- Job: a sleeve that joins two bought ball links end to end at a fixed length, and covers their shanks. The link pushes and pulls an eye in an animatronic head.
- Length to hold: 31 mm between ball centres.
- Each ball link: a 6 mm ring round the ball, then a 3.8 mm shank from 5.5 to 12 mm from the ball's centre, with an M2 thread 6 mm deep in its end.
- Between them: an M2 threaded rod, 16 mm long.
- The studs of the two balls stand parallel, so the two rings must lie in one plane.
- The link swings up to 33° at the eye, so near the eye's ball nothing may be wider than the ring's 6 mm.
- Load: up to 9 N, push or pull.
- Seen from close by, indoors. 40 a year.

The shanks end 12 mm from each ball, so 31 mm between balls leaves a gap of 7 mm. The sleeve fills it with a solid core of that length. Both links are screwed up against the core, then one is turned back until the rings lie in one plane. That is half a turn at most, or 0.2 mm at the M2 thread's pitch of 0.4 mm, so the core sets the distance to within 0.2 mm without measuring. The threaded rod takes the pull and the core takes the push; where turning back leaves a gap, the rod takes the push too.

The core's bore is 2.3 mm, to clear the M2 rod. Each end opens to 4 mm to cover a shank. The step between shank and core bears on about 7 mm²: 9 N there is little more than 1 MPa, so resin is strong enough.

The sleeve covers 20 mm, from 6.5 mm beyond the eye's ball. There its radius is 2.8 mm, just inside the ring's 3 mm, so it adds nothing to the link's width where it swings. The wall at that end is 0.8 mm. The body swells to 9 mm diameter in between.

Resin printing makes this small stepped bore and smooth outside in one piece, with no tool to pay for.

CAD program (CadQuery, mm):

```python
"""Link wrap."""

import cadquery as cq

BOND = 0.1  # clearance round a shank
RUN = 0.15
STUD_D = 2
SHANK_D = 3.8
SHANK_TO = 12
LINK_L = 31
LINK_WRAP = [(6.5, 2.8), (9, 3.8), (14, 4.5), (20, 4.4), (24, 3.9), (26.5, 3.1)]

(front, _), (back, _), bore, core = LINK_WRAP[0], LINK_WRAP[-1], SHANK_D / 2 + BOND, STUD_D / 2 + RUN
wrap = (
    cq.Workplane("XY")
    .moveTo(*LINK_WRAP[0])
    .spline(LINK_WRAP[1:], includeCurrent=True)
    .lineTo(back, bore)
    .lineTo(LINK_L - SHANK_TO, bore)
    .lineTo(LINK_L - SHANK_TO, core)
    .lineTo(SHANK_TO, core)
    .lineTo(SHANK_TO, bore)
    .lineTo(front, bore)
    .close()
    .revolve(360, (0, 0, 0), (1, 0, 0))
)

result = wrap
```
